Four of these join the top and bottom plates of a small lift in a swimming robot, and a carriage slides on two of them in plastic bushes with a 4.1 mm bore, 6 mm long. The plates' facing sides are 49 mm apart, each with sockets 4.02 mm wide and 1.5 mm deep; an M2.5 screw from below and an M2.5 stud from above each reach 4.5 mm into the piece. When the robot is about to tip, the carriage puts a couple of 300 N mm on the two guiding pieces together, all in chlorinated water, and the need is twenty a year.

Bushes want a smooth, true surface, so I start from ground 4 mm bar in stainless 303, which also drills and taps well, though it can pit in chlorinated water. The outside stays as bought. Turning only faces the ends and drills them.

The length is 49 + 2 x 1.5 = 52 mm, so the rod bottoms in both sockets and sets the plates' distance. Each end is drilled 8.5 mm deep and tapped M2.5, more than the 4.5 mm that the screws use. Chamfers of 0.15 mm help the ends into their sockets.

A round rod turns with its screw. A 1.5 mm cross hole at mid-length takes a pin to hold it, and spares the sliding surface from pliers. The bushes are four times as long as that hole is wide, so they bridge it. It is also the weakest section: 150 N mm on 2.3 mm³ gives about 65 MPa, far below the steel's yield.

The part in build123d (millimetres):

```python
"""Guide rod."""

from build123d import *

LIFT_T = 3
LIFT_TOP_Z = 55
LIFT_FOOT_Z = 3
ROD_D = 4
ROD_DRILL = 8.5
ROD_SOCKET = 1.5
ROD_CHAMFER = 0.15
TOMMY_D = 1.5
LIFT_GAP = LIFT_TOP_Z - LIFT_FOOT_Z - LIFT_T
ROD_L = LIFT_GAP + 2 * ROD_SOCKET
UP, DOWN = (Align.CENTER, Align.CENTER, Align.MIN), (Align.CENTER, Align.CENTER, Align.MAX)

with BuildPart() as rod:
    Cylinder(ROD_D / 2, ROD_L, align=UP)
    chamfer(rod.edges().filter_by(GeomType.CIRCLE), ROD_CHAMFER)
    Cylinder(1.25, ROD_DRILL, align=UP, mode=Mode.SUBTRACT)
    with Locations((0, 0, ROD_L)):
        Cylinder(1.25, ROD_DRILL, align=DOWN, mode=Mode.SUBTRACT)
    with Locations((0, 0, ROD_L / 2)):
        Cylinder(TOMMY_D / 2, 2 * ROD_D, rotation=(0, 90, 0), mode=Mode.SUBTRACT)

result = rod.part
```
